Turning a crank on a trailer's jockey wheel must drive its leg 235 mm out from towing height, and 20 mm in. The crank's spindle has an M16 x 2 thread and stays at its height; the part wanted is the one at the top of the leg that the thread drives. The leg is a steel tube, 41.3 mm outside with a 3 mm wall, and is kept from turning. With the leg fully out, the spindle still reaches 34.6 mm into it. At towing height the thread runs out only 2.4 mm above the leg's top, where a plain shank of 15.9 mm begins, so nothing may stand higher than the tube. The thread lifts 1.1 kN and is greased, though some grit gets in. Quantity: 300 a year.

The leg needs a thread in its middle and a firm hold in its tube. A stock M16 hexagon nut is about 28 mm over its corners and would stand loose in the 35.3 mm bore. I therefore turn a round nut from S235 bar, drill and tap it, and weld it into the tube's end.

Its outside is 35 mm, so it slides in with 0.3 mm of play and the thread comes out central. It sits flush with the tube's end, since nothing may stand higher.

The nut is 34 mm long, and its top 20 mm is bored out to 17 mm, which clears the spindle. A thread that began at the top would jam on the spindle's plain shank after 2.4 mm of winding in, 17.6 mm short of the 20 mm needed. Begun 20 mm lower, it still has 2.4 mm to spare when the leg is right in.

The 14 mm of thread below the bore is 7 turns, and they share the load over about 350 mm²: 1,100 / 350 = 3.1 MPa, low enough for plain steel with grease. It also stays fully engaged when the leg is right out, as it ends 34 mm down and the spindle reaches 34.6 mm. Both outer rims have a 1 mm chamfer, which helps the nut in and leaves a groove for the weld.

CAD program (OpenSCAD, mm):

```openscad
// Jockey nut.

$fn = 96;

LEG_PLUG = 35;
SPINDLE_D = 16;

height = 34;
recess = 20;  // the thread starts this far down
recess_d = 17;
bevel = 1;
eps = 0.01;

// Half the section of the nut, as radius and z.
module section() {
    polygon([
        [0, -height],
        [LEG_PLUG / 2 - bevel, -height],
        [LEG_PLUG / 2, -height + bevel],
        [LEG_PLUG / 2, -bevel],
        [LEG_PLUG / 2 - bevel, 0],
        [0, 0]
    ]);
}

difference() {
    rotate_extrude() section();
    translate([0, 0, -height - eps])
        cylinder(d = SPINDLE_D, h = height + 2 * eps);
    // Room for the spindle's plain shank when the leg is wound in.
    translate([0, 0, -recess])
        cylinder(d = recess_d, h = recess + eps);
}
```
